Design the clip that grips one live pin of a household plug and passes 16 A to a wire terminal.

Datum: the pin's axis, at the front plane of the clip's chamber. Pins are 3.8 to 4.8 mm thick and reach 8.3 mm behind the plane. The chamber is 10.4 mm deep. It runs 3.4 mm past the axis on one side, where it is 7.5 mm wide, and 16.3 mm on the other, where it widens to 9.2 mm. In front of it is a 5.7 mm hole for the pin, crossed by a window, 8.4 x 2.9 mm, its long side across the chamber.

The terminal is a brass pillar behind the chamber, 10.6 mm from the pin's axis toward the wide end. Its front face is 10.4 mm behind the plane, and a 3.6 mm tubular spigot on it can be rolled over a strip. A 4 mm post stands in the chamber in front of the spigot and ends 1 mm from the pillar. Two ribs cross the back of the chamber, 2.3 mm from the pin's axis toward the narrow end and 3 mm toward the wide end. They rise to 8.7 mm behind the plane and back the clip against the push of a pin.

Any pin should feel at least 5 N from each side, for years. We need 200,000 a year.

The chamber is shallow but long, so the clip stands on edge and its leaves run across the pin's path. That gives each leaf about 15 mm to flex within 8.5 mm of depth.

It is a U of 0.6 mm phosphor bronze. The leaves lean in by 13 degrees and end in parallel jaws, 6 mm long and 2.4 mm apart. A 4.8 mm pin spreads each by 1.2 mm, for an estimated 10 N; a 3.8 mm pin gets about 6 N. The stress at the base is 10 x 15.7 / 0.51 = 310 MPa, which spring-hard bronze holds.

Small flares, 2.5 mm wide, reach through the window and guide the pin in. From the base a neck 4.4 mm wide, with 2.6 mm² for the current, turns to a 6.4 mm square pad with a 3.7 mm hole for the spigot.

Everything unfolds into one flat blank, so at 200,000 a year it is stamped and formed from strip, then nickel-plated. Bends have a 1.2 mm inner radius.

CAD program (FreeCAD, mm):

```python
"""Socket contact, as it stands without a pin. z is the pin's axis and points to the front; z = 0 is 0.1 mm behind the chamber's front plane. The terminal lies toward -y."""

from math import cos, copysign, radians, sin
import FreeCAD as App
import Part
from FreeCAD import Vector

STRIP_T, STRIP_R = 0.6, 1.2
CONTACT_W = 8.5
CONTACT_L = 16
CONTACT_GAP = 2.4
CONTACT_BASE = 5
CONTACT_LEAN = 13
CONTACT_JAW = 6
LEAF_L = (CONTACT_BASE / 2 + (STRIP_R + STRIP_T / 2) * (2 * cos(radians(CONTACT_LEAN)) - 1) - (CONTACT_GAP + STRIP_T) / 2) / sin(radians(CONTACT_LEAN))
CONTACT_BENDS = [(CONTACT_BASE / 2, 90 + CONTACT_LEAN, STRIP_R), (LEAF_L, -CONTACT_LEAN, STRIP_R)]
FLARE_W, FLARE_ANGLE, FLARE_L, NECK_W, NECK_L, PAD = 2.5, 40, 0.9, 4.4, 0.4, 6.4
PAD_Y, PAD_BACK = STRIP_T + STRIP_R + NECK_L + PAD / 2 - CONTACT_L, -CONTACT_W - STRIP_R - STRIP_T
SPIGOT_D = 3.6


def bent_strip(bends, tail):
    """Side view of a strip that starts on y = 0 and runs toward +x."""

    def normal(angle):
        return Vector(-sin(radians(angle)), cos(radians(angle)), 0)

    sides, ends = [], []
    for offset in (-STRIP_T / 2, STRIP_T / 2):
        at, heading = Vector(0, STRIP_T / 2, 0), 0
        point = at + normal(heading) * offset
        start, edges = point, []
        for straight, angle, radius in bends:
            way = Vector(cos(radians(heading)), sin(radians(heading)), 0)
            if straight:
                edges.append(Part.LineSegment(point, point + way * straight).toShape())
            at = at + way * straight
            turn = copysign(radius + STRIP_T / 2, angle)
            centre = at + normal(heading) * turn
            p1, p2, p3 = [centre - normal(heading + angle * f) * (turn - offset) for f in (0, 0.5, 1)]
            edges.append(Part.Arc(p1, p2, p3).toShape())
            heading += angle
            at, point = centre - normal(heading) * turn, p3
        way = Vector(cos(radians(heading)), sin(radians(heading)), 0)
        end = point + way * tail
        edges.append(Part.LineSegment(point, end).toShape())
        sides.append(edges)
        ends.append((start, end))

    (start_1, end_1), (start_2, end_2) = ends
    tip = Part.LineSegment(end_1, end_2).toShape()
    root = Part.LineSegment(start_2, start_1).toShape()
    return Part.Face(Part.Wire(sides[0] + [tip] + sides[1][::-1] + [root]))


# flares lead the pin in
flare = bent_strip([(0, FLARE_ANGLE, STRIP_R)], FLARE_L)
flare.Placement = App.Placement(
    Vector(CONTACT_GAP / 2, -FLARE_W / 2, 0),
    App.Rotation(Vector(0, 0, 1), Vector(1, 0, 0), Vector(0, 1, 0), "ZXY"),
)
flare = flare.extrude(Vector(0, FLARE_W, 0))

# base, leaves and jaws, which touch the pin along its length
leaf = bent_strip(CONTACT_BENDS, CONTACT_JAW)
leaf.translate(Vector(0, -CONTACT_L, 0))
leaf = leaf.extrude(Vector(0, 0, -CONTACT_W))
half = leaf.fuse(flare)

# neck and pad of the terminal
neck = bent_strip([(0, 90, STRIP_R)], NECK_L)
neck.Placement = App.Placement(Vector(-NECK_W / 2, -CONTACT_L, -CONTACT_W), App.Rotation(Vector(0, 1, 0), 90))
neck = neck.extrude(Vector(NECK_W, 0, 0))

pad = Part.makeBox(PAD, PAD, STRIP_T, Vector(-PAD / 2, PAD_Y - PAD / 2, PAD_BACK))
pad = pad.makeFillet(0.6, [e for e in pad.Edges if e.BoundBox.ZLength > STRIP_T / 2])
pad = pad.cut(Part.makeCylinder(SPIGOT_D / 2 + 0.05, STRIP_T + 2, Vector(0, PAD_Y, PAD_BACK - 1)))

contact = half.multiFuse([half.mirror(Vector(0, 0, 0), Vector(1, 0, 0)), neck, pad]).removeSplitter()

result = contact
Part.show(result)
```
